- Turns a screw's rotation into a rod's stroke of 150 mm. Datum: the nut's rear face, on the axis; sizes forward.
- Screw: 5 mm, lead 1.5, 60° flanks, steel, greased.
- Tube around it: guide 9.5 wide, 10.2 high, corners 0.5. Each side is open in the middle, 5.1 high; on the contact spring's side a board's face lies there, 5.55 off the axis. The guide takes the torque, 80 N mm, 210 at stall.
- Rod: 9 mm tube with M8 x 0.75 inside, rear end at 3.2. It is set to any angle and then dimpled from both sides at 6.0.
- At the rear hard stop, a turning coupling 5 mm across reaches in to 2.4.
- Open, the screw's head, 5.4 across, stands at 10.1 and must stop the nut after 0.7 mm.
- Contact spring on one side, 4.6 off the axis: strip 3.2 wide and 0.15 thick, two 0.9 holes at 1.2, 0.85 above and below the axis.
- 150 N both ways, 360 N at stall; -10 to 50 °C. 50,000 a year.

The nut rubs on a steel thread and on the tube, so it is acetal, moulded, with the bore tapped afterwards.

Its rear block is 3.2 mm long. Only a land of 1.8 mm at the rear fits closely, 9.4 x 10.1 mm, with 0.1 mm of play. The rest is 9.2 x 9.9 mm and stays clear, which keeps friction low.

A stud of 8 mm, 6.2 mm long, screws into the rod. The drive thread runs on through it, so the short block still gives 6.6 mm of thread. That is about 4 MPa or less at 150 N. The stud's end, at 9.4 mm, meets the screw's head 0.7 mm past the stroke. Two hollows in the stud receive the rod's dimples.

A relief of 5.7 mm, 2.8 mm deep, clears the coupling. On one side, two stakes of 0.8 mm pass the contact spring's holes. Their heads, set to 1.45 mm, hold it without another piece.

The model, in CadQuery:

```python
"""Drive nut. The wiper is the contact spring."""

import cadquery as cq

LEAD_IN = 0.3
DRAFT = 1
INNER_DRAFT = 0.5
TUBE_H = 12
TUBE_WALL, GUIDE_W, GUIDE_R = 0.9, 9.5, 0.5
GUIDE_H = TUBE_H - 2 * TUBE_WALL
THREAD_D = 5
NUT_L, NUT_STUD_L, NUT_RELIEF_D, NUT_RELIEF_L = 3.2, 6.2, 5.7, 2.8
NUT_PLAY, LAND_PLAY, NUT_LAND_L, WIPER_SEAT = 0.3, 0.1, 1.8, 4.8  # a narrow rubbing land at its rear guides the nut
NUT_W = GUIDE_W - NUT_PLAY
ROD_D = 9
STUD_D = 8
DIMPLE_R, DIMPLE_DEPTH, DIMPLE_AT = 1.5, 0.6, 2.8  # two dimples lock the rod on the nut at the angle set
WIPER_T = 0.15
WIPER_AT = 0.3
STAKES, STAKE_D, STAKE_HEAD, STAKE_HEAD_H = [(0.9, 0.85), (0.9, -0.85)], 0.8, 1.45, 0.35  # on the wiper


def round_bar(x0, x1, d):
    """A cylinder along x."""
    return cq.Workplane("YZ").workplane(offset=x0).circle(d / 2).extrude(x1 - x0)


def dimples(x, wall=0):
    """The two ball punches at the end of their stroke, or the rod's wall that they have pushed in."""
    y = ROD_D / 2 + DIMPLE_R - DIMPLE_DEPTH
    return cq.Workplane("XY").pushPoints([(x, y), (x, -y)]).sphere(DIMPLE_R + wall)


def nut_block(length, play):
    """The tube's guide less the play, with lead-ins all round."""
    width, height = GUIDE_W - play, GUIDE_H - play
    block = (
        cq.Workplane("YZ")
        .rect(width, height + 0.1)
        .extrude(length)
        .edges("|X")
        .fillet(2 * GUIDE_R)
        .edges("not |X")
        .chamfer(LEAD_IN)
    )
    draft = (
        cq.Workplane("XZ")
        .center(length / 2, 0)
        .rect(3 * length, height)
        .extrude(width, both=True, taper=INNER_DRAFT)
    )
    return block.intersect(draft)


def nut_body(bore, stake_l):
    """The nut with plain stakes; its rear face lies at x = 0."""
    side = cq.Workplane("XZ").workplane(offset=NUT_W / 2)
    seat = side.rect(2 * NUT_L, WIPER_SEAT).extrude(NUT_PLAY)  # the wiper's seat
    stakes = (
        cq.Workplane("XZ")
        .workplane(offset=NUT_W / 2)
        .pushPoints([(WIPER_AT + x, z) for x, z in STAKES])
        .circle(STAKE_D / 2)
        .extrude(stake_l)
    )
    return (
        nut_block(NUT_LAND_L, LAND_PLAY)
        .cut(seat)
        .union(nut_block(NUT_L, NUT_PLAY))
        .union(round_bar(NUT_L, NUT_L + NUT_STUD_L, STUD_D))
        .faces(">X")
        .edges()
        .chamfer(LEAD_IN)
        .cut(dimples(NUT_L + DIMPLE_AT, (ROD_D - STUD_D) / 2))
        .cut(nut_core(bore))
        .union(stakes)
    )


def nut_core(bore):
    return (
        cq.Workplane("YZ")  # room for the coupling's nose
        .circle(NUT_RELIEF_D / 2)
        .extrude(NUT_RELIEF_L, taper=DRAFT)
        .union(round_bar(0, NUT_L + NUT_STUD_L, bore))
    )


heads = (
    cq.Workplane("XZ")  # the stakes' heads
    .workplane(offset=NUT_W / 2 + WIPER_T)
    .pushPoints([(WIPER_AT + x, z) for x, z in STAKES])
    .circle(STAKE_HEAD / 2)
    .extrude(STAKE_HEAD_H)
)

result = nut_body(THREAD_D, WIPER_T).union(heads)
```
